A mini quadcopter needs one piece that holds its battery and forms the upper half of its controller housing, 20,000 a year. From its centre and the beams' top face, it must snap by hand into 4.85 mm holes at (±8, ±16), 7.8 mm deep, open below, with 6 × 0.8 mm counterbores, and its housing must pass between beams at Y = ±12.3 to meet a 35.2 × 24.2 mm lower shell at Z = −5.6, where four 1.4 mm screws at (±13.9, ±8.3) clamp a circuit board; motor sockets, 4.4 mm wide, open sideways at Y = ±4.3, a 6 mm battery socket toward +Y and a 4.5 mm button toward −Y, both in line with the gaps between the beams' ends at X = ±4.3. The button has a flange inside, 6 mm wide and 2.5 mm high, and a lamp on the board shines out on each side at Y = 0. On top, an 18 g cell, 24 mm wide and 8 to 9 mm thick, slides in from +Y under a soft pad that needs 2 to 3 mm, and 5 g of bricks go on 4.8 × 1.8 mm studs 8 mm apart. A film thermistor, 6 × 3.6 × 0.5 mm, lies flush under the cell at (7, 8.6), and its leads go down to the board at (3.4, 8.3).

One ABS moulding does both jobs and saves a joint between battery deck and housing. The deck is 35.7 × 40.8 mm and 1.1 mm thick, like the walls.

The strap stands 11 mm above the deck inside and 24.4 mm wide at its narrowest, so a 9 mm cell still leaves 2 mm for the pad. Two hollow studs stand on it. A slide drawn out to the front forms the room below. It covers the pegs at Y = −16, so the steel for their windows passes through it and must lift clear before the slide moves.

Four slotted pegs, 8.1 mm long, have lips that open in the counterbores at the beams' far faces. The lips are moulded from above through small windows in the deck, whose edges lean 3° where steel shuts on steel.

Below, the housing's walls leave about 0.2 mm to the beams, so their roots have only R0.25. Posts with 1.1 mm pilot holes take the screws. The walls stop 0.25 mm short of the lower shell, so that the screws clamp the board and not the seam; tongues bridge that gap.

The part in FreeCAD (millimetres):

```python
"""Battery tray."""

import math

import FreeCAD as App
import Part
from FreeCAD import Vector

DRAFT, BRICK_DRAFT = 1, 0.6
SHUT_DRAFT = 3  # on edges along which the mould's halves shut on each other
CORNERS = [(-1, 1), (1, 1), (1, -1), (-1, -1)]  # clockwise from the rear left
PITCH = 8
BEAM_H = 7.8
HOLE_D, CBORE_H = 4.85, 0.8
STUD_D, STUD_BORE, STUD_H = 4.8, 2.9, 1.8
PIN_D = 4.8
LIP_D, LIP_W, LIP_LAND, TIP_D = 5.3, 3, 0.05, 4.7
LIP_RISE = (LIP_D - PIN_D) / 2
LIP_Z = BEAM_H - CBORE_H - 0.05  # the lip's back bears on the edge of the counterbore
FRAME_Y = 2 * PITCH
DIMPLE_H = 0.2
PIP_D = 1
CELL_T = 8.5
TRAY_W, TRAY_L, TRAY_CORNER, TRAY_T = 35.7, 40.8, 4, 1.1
STRAP_W, STRAP_L, STRAP_T = 27, 11.8, 1.1
STUD_RING_D, STUD_RING_H = 6, 0.1
STRAP_ROOF, STRAP_PLAY = 1.2, 2.5
PEG_L, PEG_BORE, PEG_SLOT_W, PEG_SLOT_L = 8.1, 2.8, 2.2, 7.5
PEG_WINDOW_R, PEG_WINDOW_Z = 3.1, -(LIP_Z + LIP_RISE + LIP_LAND / 2)  # at the lips' widest line
NTC_AT, NTC, NTC_HOLE = (7, 8.6), (6, 3.6, 0.5), 1.6  # film thermistor, flush in the deck under the cell
BOX_W, BOX_L, BOX_CORNER, BOX_WALL = 35.2, 24.2, 2.6, 1.1
BOX_H = 5.6
INSIDE_R = BOX_WALL / 2  # where walls meet deck and strap
ROOT_R = 0.25  # round the posts, and outside the tray's walls, where the beams lie close
SEAM_GAP = 0.25  # the walls stop short of the cover, so that the screws clamp the board alone
TONGUE_X, TONGUE_W, SIDE_TONGUE_W, TONGUE_H = 8, 3.6, 2, 1.5
SCREW_X = 13.9
SCREW_Y = 8.3
POST_D = 3.2
PILOT_D = 1.1
PILOT_L = 4.6
BUTTON_W = 4.5
BUTTON_FLANGE = 6
BUTTON_PLAY = 0.2
BUTTON_GAP = 0.35
FLANGE_H = 2.5
GUIDE_Y = -20.3
MOTOR_PIN_Y = 4.3
MOTOR_SOCKET = (4.4, 5, 4.1, 2.5)  # Molex Pico-SPOX 87438: width, depth, height, pins to back; the last three are estimates
CELL_SOCKET = (6, 7.6, 4.2, 1.35)  # BT2.0, side entry; its housing's sizes are estimates
NTC_PINS = (3.4, 8.3)
LAMP_WINDOW = 1.6
STRAP_IN = TRAY_T + CELL_T + STRAP_PLAY
STRAP_TOP = STRAP_IN + STRAP_ROOF
SCREWS = [(i * SCREW_X, j * SCREW_Y) for i, j in CORNERS]
PEGS = [(i * PITCH, j * FRAME_Y) for i, j in CORNERS]


def lean(height, angle=DRAFT):
    return height * math.tan(math.radians(angle))


def outline(corners, z):
    """A closed wire at height z round right-angled corners, each given as x, y and radius."""
    points = [Vector(x, y, z) for x, y, r in corners]
    bends = []
    for i, p in enumerate(points):
        r = corners[i][2]
        back = (points[i - 1] - p).normalize()
        ahead = (points[(i + 1) % len(points)] - p).normalize()
        bends.append((p + back * r, p + (back + ahead) * (r * (1 - math.sqrt(0.5))), p + ahead * r))
    edges = []
    for i, bend in enumerate(bends):
        if corners[i][2] > 0:
            edges.append(Part.Arc(*bend).toShape())
        edges.append(Part.LineSegment(bend[2], bends[(i + 1) % len(bends)][0]).toShape())
    return Part.Wire(edges)


def rectangle(width, length, z, corner=0, at=(0, 0)):
    return outline([(at[0] + i * width / 2, at[1] + j * length / 2, corner) for i, j in CORNERS], z)


def plate(width, length, z, height, corner, at=(0, 0)):
    return Part.Face(rectangle(width, length, z, corner, at)).extrude(Vector(0, 0, height))


def drafted(width, length, z, height, angle, corner=0, at=(0, 0)):
    """A block that narrows from z on, upward or downward."""
    inset = lean(abs(height), angle)
    far_corner = corner - inset if corner else 0
    near = rectangle(width, length, z, corner, at)
    far = rectangle(width - 2 * inset, length - 2 * inset, z + height, far_corner, at)
    return Part.makeLoft([near, far], True, True)


def block(width, length, height, x, y, z):
    """A box that stands centred on a point."""
    return Part.makeBox(width, length, height, Vector(x - width / 2, y - length / 2, z))


def turned(*points):
    """A solid of revolution about z, from radii and heights."""
    profile = Part.makePolygon([Vector(r, 0, z) for r, z in points + points[:1]])
    return Part.Face(profile).revolve(Vector(0, 0, 0), Vector(0, 0, 1), 360)


def lips(length):
    """The lips at the end of a pin that stands on z = 0. Each is the pin's own round, shifted outward, so that it passes the hole without corners."""
    crest = LIP_Z + LIP_RISE
    bead = turned((0, LIP_Z), (PIN_D / 2 - LIP_RISE, LIP_Z), (PIN_D / 2, crest), (PIN_D / 2, crest + LIP_LAND), (TIP_D / 2 - LIP_RISE, length), (0, length))
    bead = bead.common(Part.makeBox(PIN_D, LIP_W, length, Vector(0, -LIP_W / 2, 0)))
    bead = bead.translated(Vector(LIP_RISE, 0, 0))
    return [bead, bead.rotated(Vector(0, 0, 0), Vector(0, 0, 1), 180)]


def strap_tunnel():
    """The room under the strap, which a slide forms from the front; the deck stays closed."""
    sections = []
    for y in (-TRAY_L, STRAP_L / 2):
        slant = lean(STRAP_L / 2 - y, BRICK_DRAFT)
        half, height = STRAP_W / 2 - STRAP_T + slant, STRAP_IN - TRAY_T + slant
        top = half - lean(height)
        points = [(-half, TRAY_T), (half, TRAY_T), (top, TRAY_T + height), (-top, TRAY_T + height), (-half, TRAY_T)]
        sections.append(Part.makePolygon([Vector(x, y, z) for x, z in points]))
    tunnel = Part.makeLoft(sections, True, True)
    return tunnel.makeFillet(INSIDE_R, [edge for edge in tunnel.Edges if edge.Length > TRAY_L])


def lip_strip():
    """The strip across a peg that holds its lips; it widens from them upward."""
    half = LIP_W / 2 + lean(TRAY_T - PEG_WINDOW_Z, SHUT_DRAFT)
    side = [(LIP_W / 2, -PEG_L), (LIP_W / 2, PEG_WINDOW_Z), (half, TRAY_T)]
    points = side + [(-y, z) for y, z in reversed(side)] + side[:1]
    profile = Part.makePolygon([Vector(-PIN_D, y, z) for y, z in points])
    return Part.Face(profile).extrude(Vector(2 * PIN_D, 0, 0))


def peg_windows():
    """The two leaning windows through which the lips of one peg are moulded, down to the lips' widest line."""
    inner = PIN_D / 2 - 0.2
    ring = turned((inner, PEG_WINDOW_Z), (PEG_WINDOW_R, PEG_WINDOW_Z), (PEG_WINDOW_R + lean(TRAY_T - PEG_WINDOW_Z, SHUT_DRAFT), TRAY_T), (inner, TRAY_T))
    return ring.common(lip_strip())


def peg():
    """A pin end that hangs from the tray. Its lipped sides are moulded from above and widen downward; the other two taper."""
    slant, crest = lean(LIP_Z + TRAY_T, BRICK_DRAFT), LIP_Z + LIP_RISE
    beads = [lip.rotated(Vector(0, 0, 0), Vector(1, 0, 0), 180) for lip in lips(PEG_L)]
    tip, strip = [(TIP_D / 2 - 0.2, -PEG_L), (0, -PEG_L), (0, TRAY_T)], lip_strip()
    lipped = turned((HOLE_D / 2 - slant, TRAY_T), (HOLE_D / 2, -crest), *tip).common(strip)
    pin = turned((PIN_D / 2, TRAY_T), (PIN_D / 2, 0), (PIN_D / 2 - slant, -crest), *tip).cut(strip)
    pin = pin.fuse([lipped] + beads).removeSplitter()
    return pin.cut(drafted(PEG_SLOT_W, 2 * PIN_D, -PEG_L, PEG_SLOT_L, BRICK_DRAFT))


def peg_core():
    return Part.makeCone(PEG_BORE / 2, PEG_BORE / 2 - lean(PEG_L + TRAY_T, BRICK_DRAFT), PEG_L + TRAY_T, Vector(0, 0, -PEG_L))


def tongues():
    """Eight tongues of the tray's wall drop into notches of the cover."""
    z = SEAM_GAP - BOX_H - TONGUE_H
    keys = []
    for i, j in CORNERS:
        keys.append(block(TONGUE_W, BOX_WALL - 0.1, TONGUE_H, i * TONGUE_X, j * (BOX_L - BOX_WALL) / 2, z))
        keys.append(block(BOX_WALL - 0.1, SIDE_TONGUE_W, TONGUE_H, i * (BOX_W - BOX_WALL) / 2, j * SCREW_Y, z))
    return keys


def thermistor_bed(z, margin=0):
    x0, x1 = NTC_PINS[0] - NTC_HOLE / 2 - 0.2, NTC_AT[0] + NTC[0] / 2 + 0.2
    return plate(x1 - x0 + 2 * margin, NTC[1] + 0.4 + 2 * margin, z, -NTC[2], 0.5 + margin, ((x0 + x1) / 2, NTC_AT[1]))


def tray_room():
    """The hollow under the deck, with the ways for the button and the battery socket."""
    slant = lean(BOX_H, BRICK_DRAFT)
    sections = []
    for z, grow in ((-BOX_H, slant), (0, 0)):
        x, y = BOX_W / 2 - BOX_WALL + grow, BOX_L / 2 - BOX_WALL + grow
        button = BUTTON_W / 2 + BUTTON_PLAY + grow
        socket = CELL_SOCKET[0] / 2 + BUTTON_PLAY + grow
        end = TRAY_L + grow
        r = BOX_CORNER - BOX_WALL - slant + grow
        mouth = slant - grow + 0.005  # the corners of the ways grow rounder upward
        sections.append(outline([
            (-x, y, r), (-socket, y, mouth), (-socket, end, 0), (socket, end, 0), (socket, y, mouth), (x, y, r),
            (x, -y, r), (button, -y, mouth), (button, -end, 0), (-button, -end, 0), (-button, -y, mouth), (-x, -y, r),
        ], z))
    room = Part.makeLoft(sections, True, True)
    return room.makeFillet(INSIDE_R, [edge for edge in room.Edges if edge.CenterOfMass.z > -0.01])


end, windows, core = peg(), peg_windows(), peg_core()
slant, guide = 2 * lean(BOX_H, BRICK_DRAFT), BUTTON_W + 2 * BUTTON_PLAY
tray = block(2 * TRAY_W, 2 * TRAY_L, TRAY_T, 0, 0, 0)

# the controller's upper walls and the button's guide
tray = tray.fuse([
    drafted(BOX_W + slant, BOX_L + slant, 0, SEAM_GAP - BOX_H, BRICK_DRAFT, BOX_CORNER),
    drafted(guide + 2 * BOX_WALL + slant, -GUIDE_Y, 0, SEAM_GAP - BOX_H, BRICK_DRAFT, at=(0, GUIDE_Y / 2)),
]).removeSplitter()
roots = []
for edge in tray.Edges:
    c = edge.CenterOfMass
    if abs(c.z) < 0.01 and abs(c.x) < TRAY_W - 1 and abs(c.y) < TRAY_L - 1:
        roots.append(edge)
tray = tray.makeFillet(ROOT_R, roots)

# the deck's outline
tray = tray.common(plate(TRAY_W, TRAY_L, -BOX_H, 2 * BOX_H, TRAY_CORNER)).removeSplitter()
tray = tray.makeFillet(0.4, [edge for edge in tray.Edges if edge.CenterOfMass.z > TRAY_T - 0.01])

# the strap and its two hollow studs
tray = tray.fuse(drafted(STRAP_W, STRAP_L, TRAY_T, STRAP_TOP - TRAY_T, DRAFT)).removeSplitter()
tray = tray.makeFillet(0.9, [edge for edge in tray.Edges if edge.CenterOfMass.z > STRAP_TOP - 0.01 and abs(edge.CenterOfMass.x) > 1])
tray = tray.cut(strap_tunnel())
for x in (-PITCH / 2, PITCH / 2):  # each stud stands in a shallow ring
    foot = Vector(x, 0, STRAP_TOP - STUD_RING_H)
    tray = tray.cut(Part.makeCylinder(STUD_RING_D / 2, STUD_RING_H, foot))
    stud = Part.makeCylinder(STUD_D / 2, STUD_RING_H + STUD_H, foot)
    tray = tray.fuse(stud.cut(Part.makeCylinder(STUD_BORE / 2, STUD_RING_H + STUD_H, foot)))
tray = tray.removeSplitter()
tray = tray.makeChamfer(0.15, [edge for edge in tray.Edges if edge.CenterOfMass.z > STRAP_TOP + STUD_H - 0.01])
# a pip in the right one
tray = tray.fuse(Part.makeCylinder(PIP_D / 2, DIMPLE_H, Vector(PITCH / 2, 0, STRAP_TOP - STUD_RING_H)))
tray = tray.cut(tray_room())

# notches for the motor sockets
for i, j in CORNERS:
    at = (i * (BOX_W - BOX_WALL) / 2, j * MOTOR_PIN_Y)
    tray = tray.cut(drafted(2 * BOX_WALL, MOTOR_SOCKET[0] + 2 * BUTTON_PLAY + slant, -BOX_H, MOTOR_SOCKET[2] + BUTTON_PLAY, DRAFT, at=at))
for i in (-1, 1):  # windows for the lamps
    tray = tray.cut(block(2 * BOX_WALL, LAMP_WINDOW, LAMP_WINDOW, i * (BOX_W - BOX_WALL) / 2, 0, -BOX_H))

# the thermistor's bed, and the hole for its leads
tray = tray.fuse(thermistor_bed(0, TRAY_T / 2)).removeSplitter()
tray = tray.cut(thermistor_bed(TRAY_T))
tray = tray.cut(Part.makeCylinder(NTC_HOLE / 2, TRAY_T + NTC[2], Vector(NTC_PINS[0], NTC_AT[1], -NTC[2])))

# rebate for the button's flange
tray = tray.cut(block(BUTTON_FLANGE + 2 * BUTTON_PLAY, 2 * BUTTON_GAP, FLANGE_H + 3 * BUTTON_PLAY, 0, -BOX_L / 2 + BOX_WALL, -BOX_H))
tray = tray.fuse(tongues()).removeSplitter()

posts = [Part.makeCone(POST_D / 2, POST_D / 2 + lean(BOX_H, BRICK_DRAFT), BOX_H, Vector(x, y, -BOX_H)) for x, y in SCREWS]
tray = tray.fuse(posts).removeSplitter()
roots = []
for edge in tray.Edges:
    c = edge.CenterOfMass
    if abs(c.z) < 0.01 and any(math.hypot(c.x - x, c.y - y) < 0.1 for x, y in SCREWS):
        roots.append(edge)
tray = tray.makeFillet(ROOT_R, roots)
flare = lean(PILOT_L / 2, BRICK_DRAFT)
tray = tray.cut([Part.makeCone(PILOT_D / 2 + flare, PILOT_D / 2 - flare, PILOT_L, Vector(x, y, -BOX_H)) for x, y in SCREWS])

for x, y in PEGS:  # four pegs for the standard pin hole
    at = Vector(x, y, 0)
    tray = tray.cut(windows.translated(at))
    tray = tray.fuse(end.translated(at))
    tray = tray.cut(core.translated(at))

result = tray.removeSplitter()
Part.show(result)
```
